A robot's right wheel hangs on a swinging arm, and one piece must hold that arm in the chassis. From the floor under the axle (x back, y right, z up), the arm turns on a sleeve at x -57.3, z 36, which is 31.4 mm across at the arm and narrows inward by 0.6° a side, in open saddles at y 117 to 119.6 and 137.6 to 140.2. The arm fills y 140.6 to 156.5. The tyre, 68 × 22 from y 118, stands at z 34 when driving and can drop 25 mm; the piece stops both ends under 45 N of wheel load. An 8 mm wide lug rises from the arm to a spring, whose far end pulls 12 N at x 14, y 151.3, z 65.5. A pin on the arm works a microswitch near x -48, y 141. The lid's 4.1 mm hinge pins, at x 44, z 87, y 127 ± 8.4, need support from below. The chassis top is at z 33 and takes 2.9 mm screws at x -84, y 147, and at x -14 and 30, y 111; 300,000 a year.

One ABS moulding does all these jobs, because all but the support of the lid's pins work against the same arm. Two arches, one over the arm and one over the tyre, have 2 mm walls and leave about 2 mm above the tyre. The inner wall and a rib carry half-bores, which close the chassis saddles over the sleeve. They narrow with it, from 31.7 mm at the rib to 31.2 mm at the wall, and so stay 0.3 mm wider.

A rib 2.5 mm thick hangs from the roof and meets the arm at ride height. The lug passes through a slot in the roof, and the slot's rear edge ends the drop. The spring hooks into a notched post 3 mm thick and 15 mm wide. Its notch is 7 mm above the roof, so 12 N bends the foot with 84 N mm, under 4 MPa, which ABS bears for years.

The microswitch gets a boss and a backing rib on the roof. Two tall ribs end 0.1 mm below the hinge pins. Three screwed feet hold the housing down. All of it draws straight up, so the mould needs no slides.

The model, in build123d:

```python
"""Right wheel housing."""

import math
from build123d import *

WALL, DRAFT = 2.0, 0.6
SCREW, SMALL_SCREW = 2.9, 2.2                 # thread-forming screws, pilot 0.8 d
FLOOR_TOP = 33
LID_PIVOT = (44, 87)
HINGE_Y = 127
EAR_OFF = 9.5
SHIFT = 0.3
FIRST, SECOND, THIRD = (0.5, 12, 30), (0.6, 12, 36), (0.8, 12, 32)
WHEEL_STAGES = [FIRST, SECOND, THIRD, THIRD]                                        # 53.3 : 1
CASE_RIM = 12.2
AXLE_Z, PIVOT_Z, ARM_Y, ARM_R = 22.8, 36, 140.6, 15.9
ARM_RISE, ARM_DROP, ARM_BOW, LUG_R, ROOF = 11, 15, 15.3, 29.5, 58.5            # the train bows upward, so that the arm's root stays above the belly
HOUSING_SCREWS = [(-84, 147), (-14, 111), (30, 111)]


def out_at(r, angle, about=(0, 0)):
    return about[0] + r * math.cos(math.radians(angle)), about[1] + r * math.sin(math.radians(angle))


def disc(d, at=(0, 0)):
    return lambda grow=0: Wire([Edge.make_circle(d / 2 + grow, Plane(origin=(at[0], at[1], 0), x_dir=(0.8, 0.6, 0), z_dir=(0, 0, 1)))])


def poly(corners, r=0):
    """Corners (x, y) or (x, y, radius)."""
    def wire(grow=0):
        ps, rs = [Vector(c[0], c[1]) for c in corners], [c[2] if len(c) > 2 else r for c in corners]
        if sum(a.cross(b).Z for a, b in zip(ps, ps[1:] + ps[:1])) < 0:
            ps, rs = ps[::-1], rs[::-1]
        bends = []
        for a, p, b, radius in zip(ps[-1:] + ps[:-1], ps, ps[1:] + ps[:1], rs):
            u, v = (p - a).normalized(), (b - p).normalized()
            turn = math.atan2(u.cross(v).Z, u.dot(v))
            out = Vector(u.Y + v.Y, -u.X - v.X).normalized()
            p = p + out * (grow / math.cos(turn / 2))
            radius = max(radius + math.copysign(1, turn) * grow, 0.2) if radius else 0
            run, sag = radius * abs(math.tan(turn / 2)), radius * (1 / math.cos(turn / 2) - 1)
            bends.append((p - u * run, p - out * math.copysign(sag, turn), p + v * run, radius))
        edges = []
        for (a, m, b, radius), following in zip(bends, bends[1:] + bends[:1]):
            edges += [Edge.make_three_point_arc(a, m, b)] if radius else []
            edges += [Edge.make_line(b, following[0])] if (b - following[0]).length > 1e-5 else []
        return Wire(edges)
    return wire


def rect(x0, x1, y0, y1, r=0):
    return poly([(x0, y0), (x1, y0), (x1, y1), (x0, y1)], r)


def tile(length, width, at=(0, 0), angle=0, r=0):
    return poly([out_at(v * width / 2, angle + 90, out_at(u * length / 2, angle, at)) for u, v in ((-1, -1), (1, -1), (1, 1), (-1, 1))], r)


def wrap(*circles):
    """A band drawn counter-clockwise round circles (x, y, r); it passes behind those with a negative radius."""
    def wire(grow=0):
        cs, runs = [(Vector(x, y), r + grow) for x, y, r in circles], []
        for (a, ra), (b, rb) in zip(cs, cs[1:] + cs[:1]):
            d = b - a
            lean = (ra - rb) / d.length
            n = d.normalized() * lean + Vector(d.Y, -d.X).normalized() * (math.sqrt(1 - lean * lean) if abs(lean) < 1 - 1e-9 else 0)
            runs.append((n, a + n * ra, b + n * rb))
        edges = []
        for (c, r), (n0, _, p0), (n1, p1, p2) in zip(cs, runs[-1:] + runs[:-1], runs):
            sweep = math.degrees(math.atan2(n0.cross(n1).Z, n0.dot(n1))) % 360 - (360 if r < 0 else 0)
            edges.append(Edge.make_three_point_arc(p0, c + n0.rotate(Axis.Z, sweep / 2) * r, p1))
            edges += [Edge.make_line(p1, p2)] if (p1 - p2).length > 1e-3 else []
        return Wire(edges)
    return wire


def slot(a, b, width):
    return wrap((*a, width / 2), (*b, width / 2))


SIDE = Plane(origin=(0, 0, 0), x_dir=(1, 0, 0), z_dir=(0, -1, 0))   # sketch x, z; heights run along -y


def stepped(outline, *levels, on=Plane.XY):
    """A ruled solid through the outline at (height, grow)."""
    return Solid.make_loft([outline(grow).moved(on.location * Pos(0, 0, z)) for z, grow in levels], ruled=True)


def prism(outline, z0, z1, draft=0.0, grow=0.0, on=Plane.XY):
    """The outline extruded from z0 to z1, narrowing by the draft."""
    if draft:
        return stepped(outline, (z0, grow), (z1, grow - lean(z1 - z0, draft)), on=on)
    return Solid.extrude(Face(outline(grow)).moved(on.location * Pos(0, 0, z0)), on.z_dir * (z1 - z0))


def lean(height, draft=DRAFT):
    return abs(height) * math.tan(math.radians(draft))


def many(outlines):
    return [outlines] if callable(outlines) else list(outlines)


def pad(outlines, z0, z1, draft=DRAFT, grow=0.0, on=Plane.XY):
    """Extrusion feature; low walls need no draft."""
    add([prism(o, z0, z1, draft * (abs(z1 - z0) > 2.9), grow, on) for o in many(outlines)])


def pocket(outlines, z0, z1, draft=DRAFT, grow=0.0, on=Plane.XY):
    """Cut feature, from its mouth at z0 to its floor at z1."""
    add([prism(o, z0, z1, draft * (abs(z1 - z0) > 2.9), grow, on) for o in many(outlines)], mode=Mode.SUBTRACT)


def remove(*solids):
    add(list(solids), mode=Mode.SUBTRACT)


def discs(d, places):
    return [disc(d, at) for at in places]


def bosses(places, z0, z1, screw=SCREW, depth=None, on=Plane.XY):
    """Screw bosses from their foot at z0 to their face at z1, with pilot holes."""
    way, depth = math.copysign(1, z1 - z0), depth or 3.5 * screw
    pad(discs(2.2 * screw + 2 * lean(z1 - z0), places), z0, z1, on=on)
    pocket(discs(0.8 * screw, places), z1, z1 - way * depth, on=on)


def spacing(stage):
    """Pinions are shifted out and their wheels in; wheels that also mesh with their like are unshifted."""
    module, driving, driven = stage
    return module * ((driving + driven) / 2 + shift_of(driving) + shift_of(driven))


def shift_of(teeth):
    return SHIFT if teeth == 12 else 0 if teeth in (36, 56) else -SHIFT


def train(stages, ways, end=None):
    """Centre and phase of each shaft from the motor on; ways: the direction of each stage; end: where the last shaft lies."""
    shafts = [((0, 0), 0)]
    for (module, driving, driven), way in zip(stages, ways):
        at, phase = shafts[-1]
        shafts.append((out_at(spacing((module, driving, driven)), way, at), way + 180 + 180 / driven + (way - phase) * driving / driven))
    dx, dy = (end[0] - shafts[-1][0][0], end[1] - shafts[-1][0][1]) if end else (0, 0)
    return [((x + dx, y + dy), phase) for (x, y), phase in shafts]


ARM_DIP = math.degrees(math.asin((spacing(FIRST) + spacing(SECOND)) * math.sin(math.radians(ARM_BOW)) / (2 * spacing(THIRD))))
WHEEL_TRAINS = [train(WHEEL_STAGES, [up * way for way in (ARM_BOW, ARM_BOW, -ARM_DIP, -ARM_DIP)]) for up in (1, -1)]   # left, right
WHEEL_TRAIN = WHEEL_TRAINS[0]
ARM_LENGTH = WHEEL_TRAIN[-1][0][0]
ARM_ANGLE = math.degrees(math.asin((PIVOT_Z - AXLE_Z) / ARM_LENGTH))
PIVOT_X = -ARM_LENGTH * math.cos(math.radians(ARM_ANGLE))
SLEEVE_D = 31.4
SPRING_Y, SPRING_Z, SPRING_POST = ARM_Y + CASE_RIM - 1.5, PIVOT_Z + LUG_R, 14
TRIP_PIN, TRIP_R, TRIP_Y = 4, 25.8, 144.6   # the pin that presses the drop switch: its diameter, its radius on the arm, and where it bears
SWITCH_X = PIVOT_X + TRIP_R * math.sin(math.radians(ARM_DROP)) + TRIP_PIN / 2 + 0.6   # pressed in by 2 at full drop; it trips 3 above that at the tyre
SWITCH_SCREW, SWITCH_LUG = (SWITCH_X + 3, TRIP_Y - 3.5 - EAR_OFF), 2.5


def pivot_bore(side, grow=0.0):
    """The arm's sleeve with its running clearance."""
    return prism(disc(SLEEVE_D + 0.3, (PIVOT_X, PIVOT_Z)), -side * ARM_Y, -side * (ARM_Y - 30), DRAFT, grow, SIDE)


SADDLES, RIDE_STOP = [(117, 119.6), (137.6, 140.2)], 5.5


def wheel_arch(inset):
    """The housing's two solids: over the arm and over the tyre."""
    low = poly([(-79, SADDLES[0][0]), (-40, SADDLES[0][0]), (-40, 120), (22, 120), (22, 159), (-49, 159), (-49, 154.5), (-79, 154.5)])
    roof = prism(poly([(-60, 0), (60, 0), (60, 30 - 1.4 * inset), (18 - 0.4 * inset, 72 - inset), (-60, 72 - inset)]), -100, -170, on=SIDE)
    return [prism(low, FLOOR_TOP, ROOF - inset, DRAFT, -inset), prism(rect(-39, 40, 114, 143.2, 3), FLOOR_TOP, 74, DRAFT, -inset) & roof]


lug_front, lug_back = (PIVOT_X + way * (4 + (ROOF - PIVOT_Z) * math.sin(math.radians(a))) / math.cos(math.radians(a)) for way, a in ((-1, ARM_RISE + 2), (1, ARM_DROP)))
with BuildPart() as housing:
    add(wheel_arch(0))
    pad([slot(at, out_at(6, way, at), 8) for at, way in zip(HOUSING_SCREWS, (0, 90, 90))], FLOOR_TOP, FLOOR_TOP + WALL)
    pad([rect(39, LID_PIVOT[0] + 4, y - 1.1, y + 1.1) for y in (HINGE_Y - 8.6, HINGE_Y + 8.6)], FLOOR_TOP, LID_PIVOT[1] - 2.15, 0.5, 0.3)   # keep the lid's pins up
    remove(*wheel_arch(WALL))
    pocket(rect(-77, -46, 150, 160), FLOOR_TOP, ROOF - WALL)
    pad(rect(-78, -39.5, *SADDLES[1]), ROOF - 1, FLOOR_TOP)
    remove(pivot_bore(1), prism(rect(PIVOT_X - 15.9, PIVOT_X + 15.9, 110, ARM_Y), FLOOR_TOP, PIVOT_Z, 3))
    axle_x, axle_z = out_at(ARM_LENGTH, ARM_RISE - ARM_ANGLE, (PIVOT_X, PIVOT_Z))
    pad(rect(RIDE_STOP, RIDE_STOP + 2.5, 143, 157.5), ROOF - 1, axle_z + math.sqrt(ARM_R ** 2 - (RIDE_STOP - axle_x) ** 2), grow=0.1)   # ride stop
    pocket(rect(lug_front, lug_back, SPRING_Y - 1.7, SPRING_Y + 4), ROOF, ROOF - WALL)                    # the lug's slot ends the drop
    pocket(tile(TRIP_PIN + 1, 8, (PIVOT_X, TRIP_Y + 2)), ROOF, ROOF - WALL)                               # passes over the trip pin
    pad(tile(1.4, 12, (SWITCH_X + 6.7, TRIP_Y - 3.5)), ROOF, ROOF + 1.8)                                  # backs the drop switch
    bosses([SWITCH_SCREW], ROOF, ROOF + SWITCH_LUG, SMALL_SCREW, SWITCH_LUG + WALL)
    pad(rect(SPRING_POST, SPRING_POST + 3, ARM_Y + 1.6, SPRING_Y + 6), ROOF, SPRING_Z + 4)                # the spring's post, tied to the arch and buttressed
    pad([tile(7, 1.6, (SPRING_POST + 3.8, SPRING_Y + k)) for k in (-4, 4)], ROOF, SPRING_Z + 2)
    pocket(rect(SPRING_POST - 1, SPRING_POST + 4, SPRING_Y - 0.7, SPRING_Y + 0.7), SPRING_Z + 4, SPRING_Z)
    pocket(discs(SCREW + 0.3, HOUSING_SCREWS), FLOOR_TOP, FLOOR_TOP + WALL)

result = housing.part
```
